- Joins a float's rod to its shaft inside an oil tank and meets the end stops. Datum: the shaft's axis.
- Shaft: 5.96 mm, 14 mm of it available, with a 2 x 14 mm cross pin through its axis in the direction of swing.
- Rod: M8, pointing straight out from the axis, entering 12 mm, with a locknut.
- Stops: two rubber buffers, 16 mm across, at 26 mm radius, 95.2° either side of level. The arm must stop 60° from level each way.
- Worst load: 50 N across the rod at 200 mm, taken by one buffer.
- Must pass an 82 mm opening.
- Oil at up to 90 °C. 3,000 a year.

The stops fix the width. At 60° the buffer's centre lies 26 × sin 35.2° = 15 mm from the arm's line; less its 8 mm radius, the crank's side must be 7 mm out. Square bar of 14 mm gives that on both sides with no milling, and matches the shaft length and the pin.

The crank is sawn from brass, which cuts cleanly and does not rust, then drilled, reamed and tapped in one jig. It reaches 35 mm from the axis, past the buffer's contact at 21 mm, and 8 mm behind it. The end therefore stays well inside the opening's 41 mm radius.

The M8 thread is 14 mm deep for 12 mm of rod. At the buffer the load bends the tapped section by 50 × 179 = 8,950 N mm, about 21 MPa, so the brass is lightly stressed.

The model, in CadQuery:

```python
"""Crank."""

import cadquery as cq

PITCH = {3: 0.5, 4: 0.7, 8: 1.25, 20: 1.5}
BORE = 6
CROSS_PIN_D = 2
CRANK_W = 14
CRANK_BACK = 8
CRANK_L = 35
ROD_D = 8
ROD_TAP = 14


def tapped(body, face, d, depth):
    """Blind thread in a face, on the part's axis, drilled three pitches deeper."""
    body = body.faces(face).workplane(origin=(0, 0, 0)).hole(d, depth)
    return (
        body.faces(face)
        .workplane(origin=(0, 0, 0))
        .hole(d - PITCH[d], depth + 3 * PITCH[d])
    )


part = (
    cq.Workplane("YZ")
    .workplane(offset=-CRANK_BACK)
    .rect(CRANK_W, CRANK_W)
    .extrude(CRANK_BACK + CRANK_L)
    .faces(">Z")
    .workplane(origin=(0, 0, 0))
    .hole(BORE)
    .faces(">Y")
    .workplane(origin=(0, 0, 0))
    .hole(CROSS_PIN_D)
)

result = tapped(part, ">X", ROD_D, ROD_TAP)
```
